- Yearly need: 20.
- This is the base of a single square post that holds a small robot arm behind a serving counter.
- The post is 100 × 100 mm and is welded upright on the middle of the foot.
- Below is level concrete that takes M12 anchors. The free floor is a 320 mm square, its sides parallel to the post.
- The arm can tip the post in any direction with 280 N m, sudden stops included.
- The floor is mopped daily, and staff stand close to the post.

The foot has to turn 280 N m into anchor pull within a 320 mm square. A square plate uses that space best, because its corners put the anchors far apart.

I cut a 280 mm square from S235, which welds to the post, and round its corners to 20 mm for the staff's feet. The top edge is rounded to 3 mm all round: left sharp, 25 mm above the floor, it could hurt a foot and catch the mop. Four anchors sit on a 310 mm circle, at ±109.6 mm in both directions. When the post tips toward a corner, the opposite one pulls hardest: 280 / 0.31 = 900 N at most, which is light for M12. They lie about 60 mm from the post's faces, so a drill and a welding torch both have room.

The holes are 13.5 mm with 90° countersinks to 26.9 mm, so no heads stand up. The countersinks take 6.7 mm of the 25 mm thickness. The rest keeps the foot stiff under the post. Foot and post are painted white after welding, since bare S235 would rust under the daily mopping.

CAD program (build123d, mm):

```python
"""Post foot."""

from math import cos, radians, sin
from build123d import *

def polar(r, angle):
    return r * cos(radians(angle)), r * sin(radians(angle))


def bolt_circle(d, count, first=None):
    """Evenly spaced places; the first lies half a step off the x axis unless given."""
    return [polar(d / 2, (180 / count if first is None else first) + k * 360 / count) for k in range(count)]


FOOT_T = 25
POST_FOOT = 280
ANCHOR_HOLE = 13.5
ANCHOR_HEAD = 26.9
POST_ANCHORS = bolt_circle(POST_FOOT + 30, 4)


def square(width, radius=2):
    with BuildSketch() as sketch:
        RectangleRounded(width, width, radius)
    return sketch.sketch


sketch = square(POST_FOOT, 20)
places = POST_ANCHORS
edge = 3  # rounding of the top edge, for feet and mop

with BuildPart() as part:
    extrude(sketch, FOOT_T)
    if edge:
        fillet(part.faces().sort_by(Axis.Z)[-1].edges(), edge)
    with Locations(*[(*p, FOOT_T) for p in places]):
        CounterSinkHole(ANCHOR_HOLE / 2, ANCHOR_HEAD / 2, counter_sink_angle=90)

result = part.part
```
